- Seals and grips a 4 mm signal lead where it enters an encoder housing; IP65, outdoors.
- Datum: the housing's top face, depths downward.
- Hole: thread M8 x 0.75 to 7.1 mm deep, then Ø7.25 to a floor at 10.4 mm. The lead goes on through the floor.
- On the floor lies a rubber sealing insert, Ø7.2 outside, 3.8 bore, 4 mm long. It needs about 0.5 mm of squeeze.
- A silicone sleeve, 4 x 5 and 9 mm long, should protect the lead where it bends.
- The lead is sealed on the bench, where the housing's top is free for a spanner. The housing then goes up under a 2.5 mm roof, in which a notch of 6.5 mm radius surrounds the hole.
- 200 a year.

A gland nut does both jobs with one thread. It is turned from 303, which stands the weather, and two flats 9 mm apart are milled on its 10 mm head. The head leaves at least 1.5 mm to the notch. That is too little for a spanner's jaws, so the nut is tightened before the housing goes in, and the housing must come out again to retighten it.

The insert's top lies 10.4 − 4 = 6.4 mm deep, so a 0.5 mm squeeze puts the nose at 6.9 mm. I make the shank 7.4 mm long. The head then stands 0.5 mm off the housing, and the nut always tightens on rubber, never on metal.

The nose is 7 mm across and 1.5 mm long, to pass the thread and press on the insert. Between nose and head come 4.7 mm of thread and a 1.2 mm relief.

The 4.9 mm bore grips the 5 mm sleeve and stops 1.5 mm short of the end. There a 4.2 mm hole lets only the lead through.

CAD program (build123d, mm):

```python
"""Cable collar. A gland nut: its nose squeezes a rubber insert, which seals and grips the lead; a sleeve in its bore keeps the lead from chafing.

Z runs up from the head's underside, which stands 0.5 above the housing's top face.
"""

from build123d import *

UP = (Align.CENTER, Align.CENTER, Align.MIN)
DOWN = (Align.CENTER, Align.CENTER, Align.MAX)
LEAD_IN = 0.3  # chamfer on the head's top edge and the bore's mouth
GLAND_HEAD_D = 10
GLAND_HEAD_T = 2.5
GLAND_FLATS = 9
GLAND_THREAD = 8
GLAND_HOLE_L = 10.4
GLAND_NOSE_D, GLAND_RELIEF_L, GLAND_NOSE_L = 7, 1.2, 1.5
GLAND_TAKE_UP = 0.5  # the head stands off the housing, so that the collar tightens on the rubber alone
INSERT_L = 4
INSERT_SQUEEZE = 0.5
GLAND_L = GLAND_TAKE_UP + GLAND_HOLE_L - INSERT_L + INSERT_SQUEEZE
LEAD_HOLE = 4.2
GLAND_BORE = 4.9


def circles(part, d, z):
    """The round edges of diameter d at height z."""
    return [e for e in part.edges().filter_by(GeomType.CIRCLE)
            if abs(2 * e.radius - d) < 1e-3 and abs(e.arc_center.Z - z) < 1e-3]


def bore(at, along, d, depth, lead_in=LEAD_IN):
    """Cuts a flat-ended hole with a chamfered mouth from the part being built."""
    mouth = Plane(at, z_dir=along)
    add(Solid.make_cylinder(d / 2, depth, mouth), mode=Mode.SUBTRACT)
    if lead_in:
        add(Solid.make_cone(d / 2 + lead_in, d / 2, lead_in, mouth), mode=Mode.SUBTRACT)


with BuildPart() as collar:
    Cylinder(GLAND_HEAD_D / 2, GLAND_HEAD_T, align=UP)
    chamfer(circles(collar, GLAND_HEAD_D, GLAND_HEAD_T), LEAD_IN)
    Box(GLAND_FLATS, GLAND_HEAD_D + 1, GLAND_HEAD_T, align=UP, mode=Mode.INTERSECT)  # spanner flats
    Cylinder(GLAND_NOSE_D / 2, GLAND_L, align=DOWN)
    with Locations((0, 0, -GLAND_RELIEF_L)):
        Cylinder(GLAND_THREAD / 2, GLAND_L - GLAND_RELIEF_L - GLAND_NOSE_L, align=DOWN)
    chamfer(circles(collar, GLAND_THREAD, GLAND_NOSE_L - GLAND_L), (GLAND_THREAD - GLAND_NOSE_D) / 2 - 0.01)
    bore((0, 0, GLAND_HEAD_T), (0, 0, -1), GLAND_BORE, GLAND_HEAD_T + GLAND_L - GLAND_NOSE_L)
    Hole(LEAD_HOLE / 2)

result = collar.part
```
